A gearbox hangs on a wheel's shaft, and an arm keeps it from turning. The arm's end is bolted between two lugs on the cart's frame. Please design the lug.

All sizes are from the bolt's centre:
- The gearbox's axis lies 400 mm ahead and 110 mm below.
- An upright frame wall stands 210 mm ahead. It runs from 78 to 378 mm above the bolt.
- The deck's underside is 378 mm above.
- The bolt is M20 and clamps the lug against a shim 50 mm in diameter.

The frame is welded, so the arm's end may land up to 5 mm off either way along the arm. Peak torque on the gearbox is 5,300 N m in both directions, shared by the two lugs. Quantity: 240 a year.

The arm is √(400² + 110²) = 415 mm long, so peak torque puts 12.8 kN on its end and 6.4 kN on each lug. The force acts square to the arm. I can therefore take up the frame's scatter with a slot that runs along the arm, 15.4° to the floor, without the bolt sliding under load. The slot is 21 mm wide and 31 mm long, which gives 5 mm each way, and the shim still covers it.

The lug is 10 mm S355 plate, laser cut. The bolt's bearing pressure is 6,400 / (20 × 10) = 32 MPa. A 40 mm radius round the eye leaves 29.5 mm beside the slot.

From the eye the plate widens into the corner of wall and deck, with 300 mm of weld edge on the wall and 130 mm on the deck. Even if the wall held it alone, bending there would stay under 10 MPa.

The model, in build123d:

```python
"""Torque lug. About the arm's eye; it is welded into the corner of bulkhead and deck."""

import math
from build123d import *

HEIGHT = 700
DECK_T = 12
UNDER = HEIGHT - DECK_T
GIRDER_H = 300
GIRDER_LOW = UNDER - GIRDER_H
THIN = 10
MIDDLE = 15
DRIVE_X = 1800
DRIVE_D = 400
DRIVE_Z = DRIVE_D / 2
ARM_REACH = 400
ARM_RISE = 110
EYE_HOLE, EYE_FLOAT, FORK_R, FORK_TOP = 21, 5, 40, 130  # the lugs' slots run along the arm, and take the welded frame's scatter each way
EYE_X, EYE_Z = DRIVE_X - ARM_REACH, DRIVE_Z + ARM_RISE
BOLSTER_HALF = 175
NOSE_X = DRIVE_X - BOLSTER_HALF
BULKHEAD_X = NOSE_X - MIDDLE


def tangent(r, point, way):
    """Where a line from the point touches a circle about the origin, on its left or right as seen from there."""
    angle = math.atan2(point[1], point[0]) + way * math.acos(r / math.hypot(*point))
    return r * math.cos(angle), r * math.sin(angle)


front, low, top = BULKHEAD_X - EYE_X, GIRDER_LOW - EYE_Z, UNDER - EYE_Z
with BuildPart() as plate:
    with BuildSketch():
        Circle(FORK_R)
        Polygon(tangent(FORK_R, (front - FORK_TOP, top), 1), (0, 0), tangent(FORK_R, (front, low), -1), (front, low), (front, top), (front - FORK_TOP, top), align=None)
        SlotCenterToCenter(2 * EYE_FLOAT, EYE_HOLE, rotation=-math.degrees(math.atan2(ARM_RISE, ARM_REACH)), mode=Mode.SUBTRACT)
    extrude(amount=THIN)

result = plate.part
```
